Where two round leads, 7.2 and 7 mm thick and 12 mm apart, enter a motor under a metal cover, dust must be kept out at the jackets and under the cover's edge. The cover is 34 x 40 mm; its inside is 22 mm wide and 7.4 high, the lead centres lie 3.05 mm above its underside, and four feet of 5.2 mm on a 20 x 31 mm pattern hold it about 1.25 mm off the motor's top. Between its front wall and the clamps on the leads there are 7.36 mm along the leads, and behind that the wires need a free way down into the motor. The clamps take any pull; temperatures run from -20 to 95 °C, and 20,000 pieces are needed a year.

Two seals meet here, one round the leads and one under the cover, and a joint between two separate rubbers would leak first. I make them one NBR moulding: a block for the leads on a flat flange.

The block is 7.3 mm long, which fills the room in front of the clamps. It is 7.55 mm high in a 7.4 mm space, so the cover presses it down. Its holes are 6.6 and 6.4 mm, each 0.6 under its jacket. They are closed holes with no slit to leak, so the grommet is threaded on before the last plug is fitted.

The flange is 1.5 mm thick and is squeezed by about 17% at the feet. It stays 0.4 mm inside the cover's outline, has 5.4 mm holes for the feet, and is open behind the block for the wires.

CAD program (CadQuery, mm):

```python
"""Lead grommet. A block with two holes that grip the jackets."""

from math import radians, tan
import cadquery as cq

FRAME = 86
HALF = FRAME / 2
DRAFT_IN = 2
ROOM_R = 1.9
SLIP = 0.2
GASKET_BACK = 0.4
COVER_L = 34
COVER_W = 40
COVER_H = 9
COVER_R = 3
COVER_DRAFT = 1.5
COVER_WALL, COVER_ROOM = 1.6, 22
COVER_SCREW_PITCH = 20
COVER_SCREW_SPAN = 31
SEAL_T, SEAL_GAP, GROMMET_L, GROMMET_SQUEEZE, LEAD_GRIP = 1.5, 1.15, 7.3, 0.15, 0.6
FOOT_D = 5.2
POWER_D, SIGNAL_D, LEAD_SIDE, LEAD_UP = 7.2, 7, 6, 47.2
LEADS = ((-LEAD_SIDE, POWER_D), (LEAD_SIDE, SIGNAL_D))
COVER_UP = HALF + SEAL_GAP
COVER_SPOTS = [(end * COVER_SCREW_PITCH / 2, side * COVER_SCREW_SPAN / 2) for end in (-1, 1) for side in (-1, 1)]


def lean(depth, angle=DRAFT_IN):
    """How far a drafted wall moves in over that depth."""
    return depth * tan(radians(angle))


COVER_INSIDE = COVER_L / 2 - COVER_WALL - lean(COVER_H, COVER_DRAFT)

behind = GROMMET_L - COVER_INSIDE

window = (
    cq.Workplane("XY")
    .center((behind + COVER_INSIDE) / 2, 0)
    .rect(COVER_INSIDE - behind, COVER_ROOM)
    .extrude(-SEAL_T)
    .edges("|Z")
    .fillet(ROOM_R)
)
feet = cq.Workplane("XY").pushPoints(COVER_SPOTS).circle((FOOT_D + SLIP) / 2).extrude(-SEAL_T)
gasket = (
    cq.Workplane("XY")
    .rect(COVER_L - 2 * GASKET_BACK, COVER_W - 2 * GASKET_BACK)
    .extrude(-SEAL_T)
    .edges("|Z")
    .fillet(COVER_R - GASKET_BACK)
    .cut(window)
    .cut(feet)
)

block = (
    cq.Workplane("XY", origin=(-COVER_INSIDE + GROMMET_L / 2, 0, 0))
    .placeSketch(cq.Sketch().rect(GROMMET_L, COVER_ROOM).vertices().fillet(ROOM_R))
    .extrude(COVER_H - COVER_WALL + GROMMET_SQUEEZE, taper=1.5 * DRAFT_IN)
)

grommet = gasket.union(block)
for side, diameter in LEADS:
    grommet = grommet.cut(
        cq.Workplane("YZ", origin=(-COVER_L / 2, side, LEAD_UP - COVER_UP))
        .circle((diameter - LEAD_GRIP) / 2)
        .extrude(COVER_L / 2)
    )

result = grommet
```
